A prosthetic middle finger ends in this segment, which turns 90° toward the palm on a Ø2.96 pin in a fork 15.5 mm wide with a 9 mm gap; 40 a year are needed, and a knock of 25 N can push the open fingertip back, 26 mm from the pin. A return spring, Ø4.2 by 3.3 mm with 6.5 mm legs, sits on the pin, and a 0.8 mm cord crosses 2.7 mm to its palm side and ends in a tensioner with a Ø3.6 nose, an M2.5 thread and a loose nut 5 mm across flats and 2 mm thick, which a hex key must reach from the fingertip. On the palm side lies a rubber pad, 7 mm wide and 2 mm thick, with an 8 mm flat and then a 22° bend round a 3 mm radius; it must touch objects before the hard finger does.

Everything goes into one piece of PLA, printed on its flat back with the layers along the finger.

The tongue is 8.4 mm wide with a 4.2 mm slot for the spring. The knock makes 25 × 26 = 650 N mm, which the back face stops about 5.5 mm from the pin. The 120 N that follow put some 6 MPa on the leaves beside the pin hole.

The cord enters over a lip of 2 mm radius into a tunnel for the tensioner's nose. The tunnel is eight-sided, 4 mm across flats, so its roof prints without support. The nut drops into a slot from the back, whose walls keep it from turning, and a 2.8 mm hole runs on to the fingertip for the key.

The pad's seat lies 0.8 mm below the pulp, so the pad stands 1.2 mm proud. The segment reaches 37 mm from the pin and narrows from 15.5 to 12 mm before its domed end.

The model, in build123d:

```python
"""Middle tip."""

import math
from bisect import bisect
from collections import namedtuple
from itertools import accumulate
from build123d import *

PLAY = 0.3  # between printed faces that move
FIT = 0.2  # between printed faces that are pushed together
LEAD_IN = 0.4
Coil = namedtuple("Coil", "wire radius turns leg")
Rule = namedtuple("Rule", "bend hub arm coil")  # range, radius of the hub, the tendon's arm at the open joint, and the spring that opens it
STRONG, LIGHT = Coil(0.5, 2.8, 6, 7.5), Coil(0.4, 1.9, 7, 6.5)  # 5.1 to 13.6 N mm on an arbor, 2.6 to 7 on the bare pin
OUTER = Rule(90, 4, 2.7, LIGHT)
THUMB_OUTER = Rule(53, 4, 6, STRONG)  # the longest arm that the thumb's pulp holds; its stop holds the shut thumb against the index finger
TONGUE_W = 8.4
SPRING_SLOT = 4.2
PIN_BORE = 3.1
LEG_POCKET = 2
TENDON_D, TENDON_WAY = 0.8, 1.6  # hollow braid of polyethylene
LIP_R, LIP_W = 2, 1.2  # it slides over round lips under the springs' 2 N, and stands still under the grip
BACK, BACK_FLAT, ROOT_PULP = 7, 6.6, 8  # from the pin to the back, to the flat along the back, and to the palm side of the root
FULLNESS = 2.5
FINGERS = {  # knuckle x and z, fan angle, inner and outer length, width at root, belly, middle joint and tip
    "Index": (-23.5, 100.5, -8.5, 34, 30, 14, 15.5, 14.5, 11),
    "Middle": (-3, 108, -0.5, 36, 37, 15.5, 16, 15.5, 12),
    "Ring": (17, 100, 5, 36, 34, 15, 16.5, 15, 12),
    "Little": (35, 91, 9, 29, 26.5, 14, 15, 14, 11.5),
}
TIP_DOME, TIP_SET_AT, TIP_SET = 7, 15, 20  # the back falls toward the tip at this angle
NUT_AT, DIMPLE_AT, DIMPLE_Y = 10.5, 3.5, -3  # from the tip: the slot of the tensioner's nut, and the hole for its key
TENSION_THREAD = 2.5
TENSION_NUT = (5, 2)
TUNNEL_D = 4
PAD_T = 2
PAD_Y = 5.2
PAD_FLAT, PAD_R, PAD_FACET, PAD_SLANT, THUMB_PAD_SLANT = 8, 3, 4, 22, 74  # it bends into the facet that pinches, within 16 degrees of square to the finger's push
THUMB_PAD_AHEAD = 1.5  # the thumb's pad bends this far up the dome
THUMB_NUT_TURN = 90  # the slot of its nut opens toward the palm side
THUMB_TIP = (54, 14, 15, 13, 8)  # length, width at joint, belly and tip, fall of the back
GROOVES, GROOVE_W = (-13.5, 7, 26.5), 4


def section(z, x0, x1, y0, y1, n_back, n_palm, groove, spots):
    """A closed outline at height z. Fullness 2 is an ellipse, 5 nearly square; groove dents the back between the knuckles."""
    fine = []
    for k in range(401):
        c, s = math.cos(math.pi * (0.5 + k / 200)), math.sin(math.pi * (0.5 + k / 200))
        n = n_palm if s > 0 else n_back
        r = (abs(c) ** n + abs(s) ** n) ** (-1 / n)
        x = (x0 + x1) / 2 + (x1 - x0) / 2 * r * c
        dent = groove * (s < 0) * sum(math.exp(-((x - g) / GROOVE_W) ** 2) for g in GROOVES)
        fine.append((x, (y0 + y1) / 2 + ((y1 - y0) / 2 - dent) * r * s, z))
    run = [0, *accumulate(math.dist(a, b) for a, b in zip(fine, fine[1:]))]
    marks = [(bisect(run, s := run[-1] * k / spots) - 1, s) for k in range(spots)]
    points = [Vector([a + (b - a) * (s - run[i]) / (run[i + 1] - run[i]) for a, b in zip(fine[i], fine[i + 1])]) for i, s in marks]
    return Wire([Edge.make_spline(points, periodic=True, parameters=list(range(spots + 1)))])


def filled(rows):
    """Rows with one fullness get it on both sides, and no grooves."""
    return [r if len(r) == 8 else (*r, r[5], 0) for r in rows]


def even(rows, count):
    """Rows at even steps, on curves that pass through the given ones and never overshoot them."""
    steps = [math.hypot(b[0] - a[0], max(abs(v - u) for u, v in zip(a[1:5], b[1:5]))) for a, b in zip(rows, rows[1:])]
    rates = [[(v - u) / h for u, v in zip(a, b)] for a, b, h in zip(rows, rows[1:], steps)]
    slopes = [rates[0], *([2 * p * q / (p + q) if p * q > 0 else 0 for p, q in zip(a, b)] for a, b in zip(rates, rates[1:])), rates[-1]]
    out = []
    for i in range(count):
        s, k = i * sum(steps) / (count - 1), 0
        while k < len(steps) - 1 and s > steps[k]:
            s, k = s - steps[k], k + 1
        t, h = s / steps[k], steps[k]
        out.append([(1 + 2 * t) * (1 - t) ** 2 * a + t * (1 - t) ** 2 * h * p + t * t * (3 - 2 * t) * b + t * t * (t - 1) * h * q
                    for a, b, p, q in zip(rows[k], rows[k + 1], slopes[k], slopes[k + 1])])
    return out


def domed(rows, depth):
    """The rows, closed by a dome."""
    z, x0, x1, y0, y1, n = rows[-1]
    out = list(rows)
    for f in (0.95, 0.85, 0.7, 0.5, 0.3, 0.12):
        rise = depth * math.sqrt(1 - f * f)
        x, y = (x0 + x1) / 2, (y0 + y1) / 2
        out.append((z + rise, x - f * (x1 - x0) / 2, x + f * (x1 - x0) / 2, y - f * (y1 - y0) / 2, y + f * (y1 - y0) / 2, 2 + (n - 2) * f))
    return out


def body(rows, count=20, spots=20):
    """A smooth solid along Z through the rows."""
    return Solid.make_loft([section(*r, spots) for r in even(filled(rows), count)])


def block(x0, x1, y0, y1, z0, z1):
    return Solid.make_box(x1 - x0, y1 - y0, z1 - z0, Plane((x0, y0, z0)))


def rod(a, b, d):
    a, b = Vector(a), Vector(b)
    return Solid.make_cylinder(d / 2, (b - a).length, Plane(a, z_dir=b - a))


def across_x(points, x0, x1):
    """A prism along X on an outline of (y, z)."""
    return Solid.extrude(Face(Wire.make_polygon([(x0, y, z) for y, z in points])), (x1 - x0, 0, 0))


def spot(place, x=0, y=0, z=0):
    return (place * Pos(x, y, z)).position


def keep_out(*tools, at=Location()):
    """Cuts the tools from the piece that is being built."""
    add([at * tool for tool in tools], mode=Mode.SUBTRACT)


def mouth(at, toward, d):
    """A lead-in at the mouth of a hole."""
    toward = Vector(toward)
    return Solid.make_cone(d / 2 + 2 * LEAD_IN, d / 2 - LEAD_IN, 3 * LEAD_IN, Plane(Vector(at) - toward * LEAD_IN, z_dir=toward))


TIPS = {name: (f[4], f[7], (f[7] + f[8]) / 2 + 0.7, f[8], TIP_SET) for name, f in FINGERS.items()} | {"Thumb": THUMB_TIP}
TIP_RULES = {name: OUTER for name in FINGERS} | {"Thumb": THUMB_OUTER}
SLANTS = {name: PAD_SLANT for name in FINGERS} | {"Thumb": THUMB_PAD_SLANT}
PADS = {name: Plane((0, PAD_Y, tip[0] - TIP_DOME + THUMB_PAD_AHEAD * (name == "Thumb")), x_dir=(0, 0, 1), z_dir=(0, 1, 0)).location
        for name, tip in TIPS.items()}  # where the bend starts


def hub(radius, x0, x1):
    return rod((x0, 0, 0), (x1, 0, 0), 2 * radius)


def leg_pocket(rule, side):
    """Room for the spring's leg, which presses on its back wall."""
    back = -rule.coil.radius - rule.coil.wire / 2
    return block(-SPRING_SLOT / 2, SPRING_SLOT / 2, back, back + LEG_POCKET, *sorted((0, side * (rule.coil.leg + 1))))


def pin_way(d, width, half):
    """A hole for the pin through a width, with a lead-in at both ends."""
    return [hub(d / 2, -half, half), *(mouth((side * width / 2, 0, 0), (-side, 0, 0), d) for side in (-1, 1))]


def on_notch(rule, side, y):
    """Y and Z of a point on one of the two faces that meet when the joint is shut."""
    return y, side * y * math.tan(math.radians(rule.bend / 2))


def lip_centre(rule, side):
    return on_notch(rule, side, rule.arm + TENDON_D / 2 + LIP_R)


def way_end(rule, side, x=0):
    """The middle of the tendon's channel, where its palm side runs into the lip."""
    y, z = lip_centre(rule, side)
    return Vector(x, y - LIP_R - TENDON_WAY / 2, z)


def lip(rule, side, x=0):
    """Rounds the edge over which the tendon leaves its channel."""
    (y, z), low = lip_centre(rule, side), way_end(rule, side).Y
    return across_x([(y, z), (low, z), (low, 0)], x - LIP_W / 2, x + LIP_W / 2).cut(Pos(x, y, z) * hub(LIP_R, -LIP_W, LIP_W))


def cut_tongue(rule, tongue=TONGUE_W, heel=-30):
    """Starts a link with two leaves, between which the spring lies."""
    notch = across_x([(-20, 0), (0, 0), on_notch(rule, 1, 20), (20, -20), (-20, -20)], -30, 30)
    keep_out(notch, hub(rule.hub + PLAY, heel, 30))
    for x0, x1 in ((-tongue / 2, -SPRING_SLOT / 2), (SPRING_SLOT / 2, tongue / 2)):
        add(hub(rule.hub + 2 * PLAY, x0, x1).cut(notch).fuse(hub(rule.hub, x0, x1)))
    for side in (-1, 1):  # lead-in to the fork
        cone = Solid.make_cone(rule.hub + LEAD_IN, rule.hub - 2 * LEAD_IN, 3 * LEAD_IN, Plane((side * (tongue / 2 - 2 * LEAD_IN), 0, 0), z_dir=(side, 0, 0)))
        keep_out(hub(rule.hub + PLAY / 2, side * (tongue / 2 - 1.5 * LEAD_IN), side * (tongue + LEAD_IN) / 2).cut(cone) & notch)
    keep_out(leg_pocket(rule, 1), *pin_way(PIN_BORE, tongue, tongue / 2 + 1))


def flat_back():
    keep_out(block(-30, 30, -20, -BACK_FLAT, -20, 60))


def tensioner(name):
    """The face on which the nut of a tip's tensioner bears: Z runs along the screw, from under the tendon's lip to the dimple."""
    length, (y, z), under = TIPS[name][0], lip_centre(TIP_RULES[name], 1), LIP_R + TUNNEL_D / 2
    slope = math.atan2(y - under - DIMPLE_Y, length - DIMPLE_AT - z)
    along = (length - NUT_AT - z) * math.cos(slope) + (y + BACK - 1.5) * math.sin(slope) - TENSION_NUT[1] / 2
    return Pos(0, y, z) * Rot(math.degrees(slope), 0, 0) * Pos(0, -under, along) * Rot(0, 0, -THUMB_NUT_TURN * (name == "Thumb"))


def pad_section(slant, facet=PAD_FACET, thickness=PAD_T, flat=PAD_FLAT):
    """A pad seen from its side: a flat along X, a bend, and the facet."""
    bend = Pos(0, -PAD_R) * Rot(0, 0, -slant)
    with BuildSketch() as outline:
        with BuildLine():
            Polyline((0, 0), (-flat, 0), (-flat, thickness), (0, thickness))
            Polyline([spot(bend, x, PAD_R + y) for x, y in ((0, 0), (facet, 0), (facet, thickness), (0, thickness))])
            for radius in (PAD_R, PAD_R + thickness):
                CenterArc((0, -PAD_R), radius, 90, -slant)
        make_face()
    return Plane.XZ * outline.sketch.faces()[0]


name = "Middle"

length, joint, belly, tip, set_angle = TIPS[name]
drop = (TIP_SET_AT - TIP_DOME) * math.tan(math.radians(set_angle))
n, pulp = (2, ROOT_PULP) if name == "Thumb" else (FULLNESS, BACK)
rows = [(-1, -joint / 2, joint / 2, -BACK, pulp, n), (length - TIP_SET_AT, -belly / 2, belly / 2, -BACK, BACK - 1, n),
        (length - TIP_DOME, -tip / 2, tip / 2, drop - BACK, BACK - 1, 2.2)]
nut, seat = tensioner(name), PADS[name] * pad_section(SLANTS[name], 3 * PAD_FACET, 2 * PAD_T, PAD_FLAT + FIT)
with BuildPart() as part:
    add(body(domed(rows, TIP_DOME), 30))
    flat_back()
    cut_tongue(TIP_RULES[name])
    extrude(seat, amount=belly, both=True, mode=Mode.SUBTRACT)
    with BuildSketch(Plane(nut * Plane.XZ.location).offset(-TENSION_NUT[0] * 0.6)):  # the nut drops in from the back
        RectangleRounded(TENSION_NUT[0] + 2 * FIT, TENSION_NUT[1] + 2 * FIT, FIT, align=(Align.CENTER, Align.MIN))
    extrude(amount=2 * BACK, mode=Mode.SUBTRACT)
    with BuildSketch(Plane(nut).offset(1)):  # eight-sided, so that the tunnel's roof needs no support
        RegularPolygon(TUNNEL_D / 2, 8, major_radius=False, rotation=22.5)
    extrude(amount=-nut.position.Z - 1, mode=Mode.SUBTRACT)
    keep_out(rod((0, 0, 1), (0, 0, 2 * NUT_AT), TENSION_THREAD + PLAY), at=nut)
    keep_out(lip(TIP_RULES[name], 1))

result = part.part
```
